- 24,000 a year, two in each servo motor: one under the power connector, one under the encoder connector.
- Seals the connector's flange to a casting, to IP65.
- Connector, from its axis: flange 38 mm square with 4 mm corner radii; round tail of 28.5 mm passes through.
- Casting: four round pads, 5.2 mm across and 0.8 mm high, on a 29.4 mm square. The M3 flange screws clamp on them.
- One casting has a round mouth of 29.5 mm. The other opens 33 mm square between its screw bosses.
- Outside air up to 40 °C; the encoder compartment under one of them may reach about 105 °C.

The square mouth decides the outline. A round ring that stays inside the pads ends at a radius of 18.1 mm. It would rest on only 1.6 mm of metal at the middle of that mouth's sides and on none from about 7.5 mm off the middle, so it would leak. Following the whole 38 mm flange gives 2.5 mm all along the mouth's sides, and the same piece fits both castings.

It is 1 mm thick and the pads stop it at 0.8, a squeeze of 20 per cent. Holes of 5.4 mm clear the pads by 0.1 a side, and the 28.9 mm bore clears the tail by 0.2.

Outside each pad a web of only 1.6 mm remains. That is too narrow for a steel-rule die, so the gasket is moulded.

NBR is the cheaper rubber and good for about 100 °C. The gasket sits on the cooler outer end of its compartment, but its temperature is to be measured.

CAD program (CadQuery, mm):

```python
"""Receptacle gasket."""

import cadquery as cq

GASKET_T = 1
SHELL_PAD_D = 5.2
PAD_PLAY = 0.2
SHELL_FLANGE = 38
SHELL_FLANGE_R = 4
SHELL_HOLES = 29.4
SHELL_TAIL_D = 28.5


def receptacle_flange(thickness, hole=3.2):
    return (
        cq.Workplane("XY")
        .rect(SHELL_FLANGE, SHELL_FLANGE)
        .extrude(thickness)
        .edges("|Z")
        .fillet(SHELL_FLANGE_R)
        .faces(">Z")
        .workplane()
        .rect(SHELL_HOLES, SHELL_HOLES, forConstruction=True)
        .vertices()
        .hole(hole)
    )


gasket = (
    receptacle_flange(GASKET_T, SHELL_PAD_D + PAD_PLAY)
    .faces(">Z")
    .workplane(origin=(0, 0, GASKET_T))
    .hole(SHELL_TAIL_D + 2 * 0.2)
)

result = gasket
```
